Wells in a microplate reader must return to the same spot, so this part presses the plate's rear right corner along the diagonal with 2.3 N, and lets go when the carrier comes out for loading. It turns on a 4 mm pin, 10 mm long below its 9 mm head, that stands on the flat carrier; from the pin, with y to the rear, the plate's corner is touched at (23.4, -23.4), a post 5 mm high fills x = -3 to 15 and y = -21.8 to -13.8, and a torsion spring of 1 mm wire, 8 mm inside, sits round the pin and hooks in at (15, -4.5). With the carrier fully out, a fixed wall stands at y = 12.6 from x = 41 outward; within the last 6 mm it must have drawn the contact back by 4 mm, without grease, in 1,200 instruments a year.

The lever needs two arms: a nose for the plate and a tail for the wall. The contact lies at 45° from the pin, so the nose moves at 45° to the plate's sides and pushes it equally against both sides of its nest.

The nose is 33 mm from the pin. To draw it back by 4 mm takes 7°. The tail's tip, 47 mm out, covers 5.7 mm in that angle, which fits the last 6 mm of travel. The tip is rounded to 3 mm radius because it slides along the wall as it turns.

I mould it in acetal, which runs dry on pin, carrier and wall and resists the alcohol used for wiping. The arms are 3 mm thick and reach round behind the post. The nose is 8 mm wide.

A 7 mm hub rises to 9.8 mm. It guides the lever along nearly the whole pin, leaves 0.2 mm end play and centres the spring. Hub and bore taper by 0.5° for the mould.

The part in OpenSCAD (millimetres):

```openscad
// Clamp lever.

$fn = 96;

DRAFT = 1;
TRAY_T = 3;
TRAY_Y = [-210.4, 222];
PARK_Y = -120;
FEED = [-186, 141];
PLATE = [85.48, 127.76];
NEST = [86.2, 128.4];
PLATE_R = 3.18;
POST_R = 2;
END_POST = [24, 18];
LEVER_AT = [18, 86];
LEVER_T = 3;
LEVER_HUB = [7, 9.8];
LEVER_PIN = [4, 10];
LEVER_SWING = [-3, 7];
LEVER_NOSE = 8;
TAIL_X = 47;
TAIL_R = 3;
LEVER_COIL_R = 4.5;
LEVER_WIRE = 1;
LEVER_LEG = 15;
FILLET_R = 2;
eps = 0.01;

PLATE_AT = (PLATE - NEST) / 2;  // pressed into the front left corner

function unit(v) = v / norm(v);

// Points of the corner b between its neighbours a and c, rounded by r
function corner(a, b, c, r) =
    r == 0 ? [b] :
    let (
        u = unit(a - b),
        v = unit(c - b),
        half = acos(u * v) / 2,
        centre = b + unit(u + v) * r / sin(half),
        start = b + u * r / tan(half) - centre,
        from = atan2(start[1], start[0]),
        sweep = sign(cross(b - a, c - b)) * (180 - 2 * half),
        steps = ceil(abs(sweep) * $fn / 360)
    )
    [for (i = [0 : steps])
        centre + r * [cos(from + sweep * i / steps), sin(from + sweep * i / steps)]];

// Polygon of [point, corner radius] pairs
module rounded_polygon(corners) {
    n = len(corners);
    polygon([
        for (i = [0 : n - 1])
            each corner(corners[(i + n - 1) % n][0], corners[i][0],
                        corners[(i + 1) % n][0], corners[i][1])
    ]);
}

module boss(point, d, height, taper = 0) {
    translate(point)
        cylinder(h = height, r1 = d / 2, r2 = d / 2 - height * tan(taper));
}

// Hole up from point, open at both ends
module drill(point, d, depth, taper = 0) {
    translate(point - [0, 0, eps])
        cylinder(h = depth + 2 * eps,
                 r1 = d / 2 + eps * tan(taper),
                 r2 = d / 2 - (depth + eps) * tan(taper));
}

// Its nose presses the plate's rear right corner along the diagonal. In the last 6 of the way out, its tail meets the chamber's
// front wall and draws the nose back by 4; over an empty nest, its front edge rests on a post. The origin is the pivot.
module clamp_lever() {
    shut = LEVER_SWING[0];
    wide = LEVER_SWING[1];
    diagonal = unit([1, 1]);
    across = unit([-1, 1]) * LEVER_NOSE / 2;
    nose = PLATE_AT + PLATE / 2 - [PLATE_R, PLATE_R] + diagonal * PLATE_R - LEVER_AT;
    post = [END_POST[0] + END_POST[1] / 2 - POST_R, NEST[1] / 2 + 8 - POST_R] - LEVER_AT;
    front = post[1] * cos(shut) - post[0] * sin(shut) + POST_R;
    wall = TRAY_Y[0] + TRAY_T - PARK_Y - FEED[0] - LEVER_AT[1];
    tail = (wall + TAIL_R - TAIL_X * sin(wide)) / cos(wide);
    left = nose + across;
    heel = nose - across + diagonal * 13;

    difference() {
        union() {
            linear_extrude(LEVER_T) {
                rounded_polygon([
                    [[-6, -5], FILLET_R],
                    [[5, front], 0],
                    [[left[0] + front - left[1], front], 0],
                    [left, 0],
                    [nose - across, 0],
                    [heel, FILLET_R],
                    [[heel[0], tail - 0.5], FILLET_R],
                    [[TAIL_X, tail - 0.5], 0],
                    [[TAIL_X, tail + TAIL_R], 0],
                    [[heel[0], tail + 8], FILLET_R],
                    [[20, 6], FILLET_R],
                    [[-6, 6], FILLET_R]
                ]);
                translate([TAIL_X, tail])
                    circle(TAIL_R);
            }
            // The hub's foot is sunk into the lever
            boss([0, 0, LEVER_T], LEVER_HUB[0], LEVER_HUB[1] - LEVER_T, DRAFT / 2);
            translate([0, 0, LEVER_T / 2])
                cylinder(h = LEVER_T / 2 + eps, d = LEVER_HUB[0] - 0.1);
        }
        drill([0, 0, 0], LEVER_PIN[0] + 0.35, LEVER_HUB[1], DRAFT / 2);
        drill([LEVER_LEG, -LEVER_COIL_R, 0], LEVER_WIRE + 0.5, LEVER_T);
    }
}

clamp_lever();
```
